Something has to clamp the split outer race of a gearhead's output bearing against its shoulder, with about 3.5 kN, so that an outward pull of 1,150 N doesn't open it at 20 °C. The aluminium housing offers an M35 × 0.5 thread in front of the race. From the race's front face, a shaft seal begins 2.5 mm forward. The race is 34 mm across with a 29.2 mm bore, and a 26 mm output flange turns through the middle. Tightening is from the front, before the seal goes in, at 15 N m, with liquid thread locker on the thread to keep it from unscrewing. The yearly need is 1,500.

At 15 N m, a 35 mm thread with a torque factor of 0.12 clamps with 15 / (0.12 × 0.035) = 3.6 kN, three times the pull. The nut is C45, turned from bar. Thread and clamping face are cut in one chucking, so the face presses squarely on the race, and the piece is then blackened.

It is 2.3 mm thick, which leaves 0.2 mm to the seal. The 27 mm bore clears the turning flange by 0.5 mm a side and still reaches in past the race's own bore.

There is no room for a hexagon. Four 2 mm through holes on a 30.5 mm circle take a tubular pin key instead. Chamfers of 0.3 mm start the fine thread.

CAD program (CadQuery, mm):

```python
"""Race nut."""

import cadquery as cq

EDGE = 0.3  # lead-in chamfers
NUT_M = 35
NUT_T = 2.3
NUT_BORE = 27
NUT_CIRCLE, NUT_HOLES, NUT_HOLE_D = 30.5, 4, 2  # for a tubular pin key

result = (
    cq.Workplane("XY")
    .circle(NUT_M / 2)
    .extrude(NUT_T)
    .edges("%CIRCLE")
    .chamfer(EDGE)
    .faces(">Z")
    .workplane(origin=(0, 0, NUT_T))
    .hole(NUT_BORE)
    .faces(">Z")
    .workplane(origin=(0, 0, NUT_T))
    .polarArray(NUT_CIRCLE / 2, 0, 360, NUT_HOLES)
    .hole(NUT_HOLE_D)
)
```
